Guests and kitchen staff put dishes on the lowest level of a serving robot. Design the removable dish that forms this level: it catches spills, and is lifted off by hand and washed every day.

It rests on a metal plate 364 × 176 mm with 58 mm corners, 4 mm thick. The plate's top is flat but for a row of 56 mm square windows. The dish must stay put when the robot brakes, and needs no tool to remove. The robot's lining leaves about 188 mm front to back at this height, but 185 mm at the soft silicone seal, 8 mm wide, on its middle seam; the ends are open.

A loose silicone mat, 363 × 175 × 1 mm, lies in it. Load is 10 kg, spread out. Pale blue, 500 a year.

A dish that is washed daily should have no holes, screws or paint. I mould it in ABS coloured through.

It measures 372 × 184 mm and is 10 mm high, which fits the 188 mm between the linings. At the seal 0.5 mm remains to each side, so the dish can touch it when it takes up its play; the seal is soft and gives way. Underneath, a recess of 366 × 178 mm and 2.5 mm depth drops over the plate with 1 mm of play all round. That skirt holds the dish when the robot brakes, and it lifts straight off. As the plate is 4 mm thick, the floor lands on it before the skirt reaches its lower edge.

The floor is 2.5 mm thick. Spread over it, 10 kg makes 1.6 kPa, which bends the floor across a 56 mm window with less than 1 MPa. Above the floor the brim rises 5 mm, so 4 mm remain over the mat to hold a spill. The upper recess has 5 degrees of draft, the lower one 1.5, and inner corners are rounded for wiping.

The model, in FreeCAD:

```python
"""Shelf."""

import math

import FreeCAD as App
import Part
from FreeCAD import Vector

WALL = 3  # skirt and brim
MOULD_WALL = 2.5
SHELF = (372, 184, 62)
TRAY_H = 10
TRAY_SKIRT = 2.5


def rounded_rectangle(length, depth, corner, z):
    x, y = length / 2, depth / 2
    cx, cy = x - corner, y - corner
    up = Vector(0, 0, 1)
    return Part.Wire([
        Part.makeLine(Vector(-cx, -y, z), Vector(cx, -y, z)),
        Part.makeCircle(corner, Vector(cx, -cy, z), up, 270, 360),
        Part.makeLine(Vector(x, -cy, z), Vector(x, cy, z)),
        Part.makeCircle(corner, Vector(cx, cy, z), up, 0, 90),
        Part.makeLine(Vector(cx, y, z), Vector(-cx, y, z)),
        Part.makeCircle(corner, Vector(-cx, cy, z), up, 90, 180),
        Part.makeLine(Vector(-x, cy, z), Vector(-x, -cy, z)),
        Part.makeCircle(corner, Vector(-cx, -cy, z), up, 180, 270),
    ])


def tapered_block(length, depth, corner, z, height, taper, fillet):
    """Block that narrows from z to z + height, with its narrow end rounded."""
    inset = abs(height) * math.tan(math.radians(taper))
    end = z + height
    block = Part.makeLoft([
        rounded_rectangle(length, depth, corner, z),
        rounded_rectangle(length - 2 * inset, depth - 2 * inset, corner - inset, end),
    ], True, True)
    rim = [e for e in block.Edges if abs(e.CenterOfMass.z - end) < 0.1]
    return block.makeFillet(fillet, rim)


size = SHELF

length, depth, corner = size
tray = tapered_block(length, depth, corner, 0, TRAY_H, 1, 1)
for z, sink, taper in ((TRAY_H, TRAY_SKIRT + MOULD_WALL - TRAY_H, 5), (0, TRAY_SKIRT, 1.5)):
    tray = tray.cut(tapered_block(length - 2 * WALL, depth - 2 * WALL, corner - WALL, z, sink, taper, 0.8))

result = tray
Part.show(result)
```
